An apron hinge on a folding machine has two legs with eyes, which straddle a fixed bearing 49 mm wide. A third piece between them must space them, tie them together, and help to hold the hinge on the apron.

Datum: the hinge axis, with the apron hanging down.
- The fixed bearing has a 48 mm radius.
- The apron's tongue is a 25 mm plate from 0 to 25 mm in front of the axis and from 82 to 335 mm below it. It is tapped M16, and its outer edge lies 22 mm outboard of this piece's mid-plane.
- The hinge must be adjustable by a millimetre or two on the tongue. A jack screw in the inner leg pushes up under the tongue.
- A cylinder pushes the outer leg off the tongue with 28 kN, 45 mm outboard of this piece's middle. The inner leg's bolts are 50 mm inboard.
- The eye legs follow this piece's outline below their eyes.
- The frame's edge is 47 mm behind the axis.
- 300 a year.

The width follows from the bearing: 50 mm leaves 0.5 mm on each side of the 49 mm eye. I flame cut the piece from 50 mm S355, which welds to both legs; only the bolt holes need machining.

It starts 75 mm below the axis, 27 mm clear of the bearing. The upright part is 33 mm thick, so an M16 × 60 screw with its washer gets 24 mm of thread in the 25 mm tongue.

Two bolts sit 142 and 294 mm below the axis. The cylinder's push is outboard of them, so they carry 28 × 95 / 50 = 53 kN together, or 340 MPa even if one M16 took it all. Their 20 mm holes let the hinge shift by 2 mm either way.

At the bottom a foot 27 mm high reaches under the tongue, with an 8 mm gap. It ties the feet of the two eye legs together beside the jack screw, and ends 36 mm short of the frame.

CAD program (build123d, mm):

```python
"""Middle hinge leg."""

from build123d import *

APRON_T = 25
LEG_T = 50
LEG_FRONT = -58
LEG_FOOT_H = -343
LEG_LOW_H = -370
LEG_HEEL = 11
MIDDLE_BOLTS_H = (-142, -294)
X = Vector(1, 0, 0)
Y = Vector(0, 1, 0)
Z = Vector(0, 0, 1)


def aim(at, way):
    """A place whose z points along way."""
    return Plane(at, z_dir=way).location


CUT = Mode.SUBTRACT
ON_BASE = (Align.CENTER, Align.CENTER, Align.MIN)


def prism(axis, corners, start, end, rounds=(), mode=Mode.ADD):
    """Extrudes an outline of corners (u, v) or (u, v, radius), with circles (u, v, radius) added, along "x", "y" or "z"."""
    plane, along = {"x": (Plane.YZ.offset(start), X), "y": (Plane.XZ.offset(-start), Y), "z": (Plane.XY.offset(start), Z)}[axis]
    points = [c[:2] for c in corners]
    if sum(a[0] * b[1] - a[1] * b[0] for a, b in zip(points, points[1:] + points[:1])) < 0:
        points.reverse()
    with BuildSketch(plane) as outline:
        if points:
            Polygon(*points, align=None)
        for u, v, radius in (c for c in corners if len(c) == 3):
            fillet(outline.vertices().sort_by_distance((u, v, 0))[0], radius)
        for u, v, radius in rounds:
            with Locations((u, v)):
                Circle(radius)
    extrude(outline.sketch, end - start, dir=along, mode=mode)


def boss(places, along, d, length, mode=Mode.ADD):
    with Locations(*[aim(p, along) for p in places]):
        Cylinder(d / 2, length, align=ON_BASE, mode=mode)


def drill(places, along, d, depth, blind=False, counterbore=None, countersink=None):
    boss(places, along, d, depth, CUT)
    if blind:
        with Locations(*[aim(Vector(p) + along * depth, along) for p in places]):
            Cone(d / 2, 0, 0.3 * d, align=ON_BASE, mode=CUT)
    if counterbore:
        boss(places, along, *counterbore, CUT)
    if countersink:
        with Locations(*[aim(p, along) for p in places]):
            Cone(countersink / 2, d / 2, (countersink - d) / 2, align=ON_BASE, mode=CUT)


def leg_outline(top):
    """A hinge leg lies on the apron's tongue, and its foot reaches under it."""
    return top + [(-APRON_T, LEG_FOOT_H, 4), (LEG_HEEL, LEG_FOOT_H, 4), (LEG_HEEL, LEG_LOW_H, 4), (LEG_FRONT, LEG_LOW_H, 8)]


with BuildPart() as piece:
    prism("x", leg_outline([(LEG_FRONT, -75), (-APRON_T, -75)]), -LEG_T / 2, LEG_T / 2)
    drill([(0, -APRON_T, h) for h in MIDDLE_BOLTS_H], -Y, 20, -LEG_FRONT)

result = piece.part
```
